A pool robot has to be almost weightless in water, and each one is trimmed by hand in a tank. Lift is added or taken away in steps of at most 0.5 N, inside a side panel on either flank, and a full panel should lift at least 2.5 N.

The panel's back plate carries two pegs, one 60 mm above the other, 44 mm long and tapering from 8 mm at the root to 7.2 mm at the tip. Around their midpoint the room is 82 mm wide between screw heads and reaches 53 mm up and down; it is 48 mm deep. The piece has to stay on its pegs in any attitude, come off by hand and keep its lift at 3 m depth. The robots need 20,000 a year.

Closed-cell foam keeps its lift under 0.3 bar and can be cut from sheet with a steel-rule die in one stroke, holes included. So the piece is a plain slice, and the number of slices sets the trim.

A slice of 76 × 102 × 6 mm displaces 46 cm³, or 0.45 N. Less the foam's own weight, it lifts about 0.43 N, inside the 0.5 N step. Seven slices take 42 mm of the 44 mm pegs and lift 3.0 N.

The two holes are 7 mm across, smaller than the pegs even at their tips. The foam therefore grips wherever it sits, with no clip or glue, and still pulls off by hand. The 102 mm height leaves about 2 mm above and below. Corners are rounded at 6 mm.

The part in OpenSCAD (millimetres):

```openscad
// Trim float. It lifts 0.43 N. As many are fitted as leave the robot about 1 N heavy in water, so that the jets can hold it to a wall.

$fn = 96;

TRIM_SIZE = [76, 102];
TRIM_HOLE = 7;
TRIM_PEGS = [[0, -30], [0, 30]];
FLOAT_T = 6;
CORNER_R = 6;

// A rectangle with round corners.
module oblong(size, radius) {
    offset(r = radius)
        square([size[0] - 2 * radius, size[1] - 2 * radius], center = true);
}

linear_extrude(height = FLOAT_T)
    difference() {
        oblong(TRIM_SIZE, CORNER_R);
        for (peg = TRIM_PEGS)
            translate(peg)
                circle(d = TRIM_HOLE);
    }
```
